A robot's rear wheel has to move fore and aft to tension its track, and this is the piece that moves. The wheel's axle is the datum, x forward.

It lies flat on the inner face of a fixed beam. Four M5 screws come through the beam's slots at x = 80 and 118, 7.5 mm above and below the axis. The axle has a 13.98 mm spigot, 11 mm long, whose shoulder seats on the beam side; a handle's tab is clamped on the opposite face.

A guard bow stands on top, 15 mm above the axis, held by vertical M4 screws at x = 90 and 128. The hull's rear wall is at x = 232. The tension must be set by pushing against it, over 12 mm of travel.

The wheel can take 2.5 kN upward, 45 mm outboard of the beam side. It gets wet and muddy. We build 600 a year.

The wheel hangs out to one side, so the bar is bent and twisted at once. At the first screws the moment is 2,500 N × 80 mm = 200 N m. A 12 × 30 mm section less the two M5 holes takes that at 150 MPa. With the twist it comes to about 250 MPa, a little under the yield of 6061-T6, so this is a place to test.

The 12 mm thickness also holds the 11 mm axle spigot with 1 mm to spare, so the handle's tab clamps the bar and not the spigot's end.

The bar runs forward to x = 204, 28 mm short of the hull. An M4 thread in its end takes a jack bolt, which pushes against the wall and sets the tension before the four screws lock it.

A 44 × 14 mm slot lightens the front half. The bar is milled from plate, with the edge holes drilled in a jig, then black anodised.

The model, in CadQuery:

```python
"""Axle slider. The rear axle stands at its origin."""

import math
import cadquery as cq

SIDES = (-1, 1)
TOOTH_PITCH = 10
TOOTH_H = 2.5
BELT_LAND = 1
SPROCKET_TEETH = 60
SPROCKET_R = SPROCKET_TEETH * TOOTH_PITCH / math.tau
ON_TEETH = BELT_LAND + TOOTH_H  # a smooth wheel runs this far inside the cords
IDLER_D = 150
IDLER_R = IDLER_D / 2 + ON_TEETH
TRACK_TEETH = 142


def centres(teeth, big, small):
    """The distance between two wheels on which a belt of so many teeth is taut."""
    span = teeth * TOOTH_PITCH / 2
    for _ in range(30):
        lean = math.asin((big - small) / span)
        span = (teeth * TOOTH_PITCH - math.pi * (big + small) - 2 * lean * (big - small)) / (2 * math.cos(lean))
    return span


WHEELBASE = centres(TRACK_TEETH, SPROCKET_R, IDLER_R)
IDLER_Z = -15
IDLER_X = -math.sqrt(WHEELBASE**2 - IDLER_Z**2)
BEAM_H = 30
SLOT_BOLTS = [(x, IDLER_Z + s * 7.5) for x in (-356, -318) for s in SIDES]
SLIDER_T, SLIDER_FRONT, SLIDER_WINDOW = 12, -232, (-275, 44, 14)
BOW_SCREWS = (-346, -308)
LEAD_IN = 0.4
CLEARANCE = {3: 3.4, 4: 4.5, 5: 5.5, 6: 6.6, 8: 9}

front = SLIDER_FRONT - IDLER_X

bow_holes = (
    cq.Workplane("XZ", origin=(0, 0, SLIDER_T / 2))
    .pushPoints([(x - IDLER_X, 0) for x in BOW_SCREWS])
    .circle(CLEARANCE[4] / 2)
    .extrude(BEAM_H, both=True)
)

slider = (
    cq.Workplane("XY", origin=(-BEAM_H / 2, 0, 0))
    .box(front + BEAM_H / 2, BEAM_H, SLIDER_T, centered=(False, True, False))
    .edges("|Z and <X").fillet(10)
    .edges("|Z and >X").fillet(2)
    .faces(">Z").workplane(origin=(0, 0, 0))
    .pushPoints([(SLIDER_WINDOW[0] - IDLER_X, 0)])
    .slot2D(*SLIDER_WINDOW[1:])
    .cutThruAll()
    # a bore for a bearing, bush or pilot, with its lead-in
    .faces(">Z").workplane(origin=(0, 0, 0))
    .cskHole(14, 14 + 2 * LEAD_IN, 90)
    .faces(">Z").workplane(origin=(0, 0, 0))
    .pushPoints([(x - IDLER_X, z - IDLER_Z) for x, z in SLOT_BOLTS])
    .hole(5)
    .cut(bow_holes)
    .faces(">X").workplane(origin=(front, 0, SLIDER_T / 2))
    .hole(4, 24)
)

result = slider
```
